A child opens this door to change the cell of a toy quadcopter, so it must work by hand, stay attached and hold shut in a bump. All sizes are from the hinge axis, at the foot of the opening.

The opening is 28 mm wide. Its lintel's lower edge is 12.8 mm up, with the inner face 1.5 mm outward; the skin at the foot is 2 mm outward. Pockets at both sides take 1.9 mm round pins out to ±15.4 mm. They are open at the top until the battery holder is screwed in over the pins; the holder also stops the shut door from swinging inward. The door swings down 180°.

The cell's end lies 7.9 mm inward, with its underside 2.2 mm up, and it slides out over the open door. It may shift no more than about 1.2 mm in flight. A connector lies loose behind it, its top 5.6 mm up, and must stay down.

Opening force about 5 N. 100,000 a year.

Latch, hinge and cell stop are all one ABS moulding, so no loose spring or pin can be lost.

The face is 1.2 mm thick and 27.6 mm wide, 0.2 mm clear at each side. Its foot curls round the hinge at 2 mm radius, flush with the skin. Swung open, the curl's top is 2 mm above the axis, just under the cell at 2.2 mm.

The top edge is cut free as a spring arm, 2 mm high and 16 mm from its root to the near end of the barb. The barb catches 1.1 mm behind the lintel, and its near end, which sinks least, must clear too. That bends the arm to a strain of 3 × 2 × 1.1/(2 × 16²) = 1.3%, which ABS stands many times, and takes about 5 N. A slope on the barb lets the door snap shut, and a tab 2.8 mm proud gives the thumb a hold.

A shelf 8 mm wide reaches in to 1.2 mm from the cell. Its underside, 6 mm up, also keeps the connector down.

The part in build123d (millimetres):

```python
"""Battery door. The door about its hinge, x along the pins. Its top edge is a spring arm with a barb and a thumb tab; the slot under its curl vents the bay."""

import math
from build123d import *

WALL = 0.9
DRAFT_ANGLE = 0.7
DRAFT = math.tan(math.radians(DRAFT_ANGLE))
KEEL_REAR = 31.5
KEEL_DEPTH = 23.5
KEEL_EDGE_R = 2
KEEL_DRAFT = 1.5
CELL_L = 45
CELL_FRONT = -24
CELL_END_PLAY = 1.2
CELL_REAR = CELL_FRONT + CELL_L
DOOR_W, DOOR_TOP, DOOR_T, DOOR_GAP, DOOR_PIN_D, DOOR_PIN_END, DOOR_SHELF = 28, -8.7, 1.2, 0.2, 1.9, 15.4, 6.6
HINGE_Y = KEEL_REAR - KEEL_DEPTH * math.tan(math.radians(KEEL_DRAFT)) - KEEL_EDGE_R
HINGE_Z = KEEL_EDGE_R - KEEL_DEPTH
LATCH_ROOT, LATCH_TIP, LATCH_W, LATCH_T, LATCH_BACK = -11, 8, 6, 2, -2.6
LATCH_HEAD = 3.1
LATCH_TAB = 2.8
LATCH_BARB = 1.1
LATCH_TRAVEL = 1.9
DOOR_H, DOOR_FACE = DOOR_TOP - DOOR_GAP - HINGE_Z, KEEL_EDGE_R
LATCH_CATCH = DOOR_FACE - WALL + 0.2


def rib(x0, x1, y0, y1, tip, root, mode=Mode.ADD):
    """A drafted rib or block that covers x0 to x1 and y0 to y1 at its tip."""
    ends = [Wire.make_polygon([(min(x0, x1) - g, min(y0, y1) - g, z), (max(x0, x1) + g, min(y0, y1) - g, z),
                               (max(x0, x1) + g, max(y0, y1) + g, z), (min(x0, x1) - g, max(y0, y1) + g, z)])
            for z, g in ((tip, 0), (root, DRAFT * abs(root - tip)))]
    add(Solid.make_loft(ends, ruled=True), mode=mode)


def block(x0, x1, y0, y1, z0, z1, mode=Mode.ADD):
    with Locations(((x0 + x1) / 2, (y0 + y1) / 2, (z0 + z1) / 2)):
        Box(abs(x1 - x0), abs(y1 - y0), abs(z1 - z0), mode=mode)


half, inner, head, foot = DOOR_W / 2 - DOOR_GAP, DOOR_FACE - DOOR_T, LATCH_TIP - LATCH_W, DOOR_H - LATCH_HEAD
knuckle, barb, top = DOOR_PIN_D / 2 - 0.3, LATCH_TIP - LATCH_W / 2, DOOR_H + DOOR_GAP + LATCH_BARB
with BuildPart() as door:
    with BuildSketch(Plane.YZ):
        Circle(DOOR_FACE)
        Circle(inner, mode=Mode.SUBTRACT)
        Rectangle(DOOR_FACE, DOOR_FACE, align=(Align.MIN, Align.MAX), mode=Mode.INTERSECT)
        with Locations((inner, 0)):
            Rectangle(DOOR_T, DOOR_H, align=Align.MIN)
    extrude(amount=half, both=True)
    for way in (-1, 1):
        with BuildSketch(Plane.YZ.offset(way * half)):
            Circle(DOOR_PIN_D / 2)
            with Locations((0, -inner - 0.3)):
                Rectangle(inner + 0.3, inner + 0.3 + DOOR_PIN_D / 2, align=Align.MIN)
        extrude(amount=-way * 2.5)
    with BuildSketch(Plane.YZ.offset(half), Plane.YZ.offset(-DOOR_PIN_END)):
        Circle(DOOR_PIN_D / 2)
    extrude(amount=DOOR_PIN_END - half)
    block(LATCH_ROOT, head, 0, 3, foot - 0.2, DOOR_H - LATCH_T, Mode.SUBTRACT)
    block(head - 1, LATCH_TIP + 1.2, 0, 3, foot - LATCH_TRAVEL, foot, Mode.SUBTRACT)
    block(LATCH_TIP, LATCH_TIP + 1.2, 0, 3, foot, DOOR_H + 1, Mode.SUBTRACT)
    with BuildSketch(Plane.XZ.offset(-inner)):  # behind the face: the arm with its barb, and a post that carries it down to the knuckle
        Polygon((-half, knuckle), (LATCH_ROOT, knuckle), (LATCH_ROOT, DOOR_H - LATCH_T), (LATCH_TIP, DOOR_H - LATCH_T), (LATCH_TIP, top), (barb, top),
                (barb, DOOR_H), (-half, DOOR_H), align=None)
    extrude(amount=inner - LATCH_BACK, taper=DRAFT_ANGLE)
    block(barb, LATCH_TIP, inner, LATCH_CATCH, DOOR_H, top)
    with BuildSketch(Plane.YZ):  # the barb's lead-in
        Polygon((LATCH_BACK, DOOR_H), (LATCH_CATCH - 0.6, top), (LATCH_BACK, top), align=None)
    extrude(amount=half, mode=Mode.SUBTRACT)
    with BuildSketch(Plane.XZ.offset(-DOOR_FACE)), Locations((head, foot)):  # thumb tab
        Rectangle(LATCH_W, 1.4, align=Align.MIN)
    extrude(amount=-LATCH_TAB, taper=2 * DRAFT_ANGLE)
    with BuildPart(Plane.XZ):  # a broad shelf keeps the cell forward and the plug down
        with Locations((0, DOOR_SHELF)):
            rib(-4, 4, -DOOR_T / 2, DOOR_T / 2, HINGE_Y - CELL_REAR - CELL_END_PLAY, -inner - 0.2)

result = door.part
```
